The fixed face of a spring-applied holding brake: a friction disc is pressed against it. Measure from the friction face.

- Friction disc: rubbing ring from 30.5 to 36 mm diameter, pressed on with 137 N, up to 0.8 N m on this face.
- Three spacers, 5 mm across, carry the plate on a 41.5 mm circle at 75°, 195° and 315°. An M3 screw passes through each.
- A splined hub, 29 mm across, turns through the middle.
- The housing round it has a bore of 51.2 mm.
- The stator's resin begins 3.25 mm beyond the friction face; plate and screw heads must stay clear of it.
- Dry, inside a sealed motor. 50,000 a year.

With 3.25 mm to the stator, there is no room for screw heads on top of the plate. It is 2.4 mm thick and countersunk at 90° for flat-headed M3 screws. The countersinks are 1.76 mm deep, which leaves a short straight hole of 3.2 mm below, and 0.85 mm stays free to the resin.

A flat ring suits stamping, and DC01 sheet is enough: the screws share 0.8 N m at 20.75 mm radius, about 13 N each. The friction face must be flat after blanking, because the brake's gap is only tenths of a millimetre and a bowed plate would drag.

The 30 mm bore clears the hub by 0.5 mm all round and still backs the whole rubbing ring, which starts at 30.5. The outside is 50 mm, so it reaches past the spacers and keeps 0.6 mm to the housing.

The part in CadQuery (millimetres):

```python
"""Brake plate."""

from math import cos, radians, sin
import cadquery as cq

BRAKE_CIRCLE = 41.5
SPACER_ANGLE = 75
PLATE_D, PLATE_T, PLATE_BORE, PLATE_HOLE = 50, 2.4, 30, 3.2
SUNK_HEAD = 6.72  # ISO 10642 M3


def polar(r, angle):
    return r * cos(radians(angle)), r * sin(radians(angle))


def circle_of(d, count, start):
    return [polar(d / 2, start + k * 360 / count) for k in range(count)]


SPACERS = circle_of(BRAKE_CIRCLE, 3, SPACER_ANGLE)

result = (
    cq.Workplane("XY")
    .circle(PLATE_D / 2)
    .circle(PLATE_BORE / 2)
    .extrude(PLATE_T)
    .faces(">Z")
    .workplane(origin=(0, 0, PLATE_T))
    .pushPoints(SPACERS)
    .cskHole(PLATE_HOLE, SUNK_HEAD, 90)
)
```
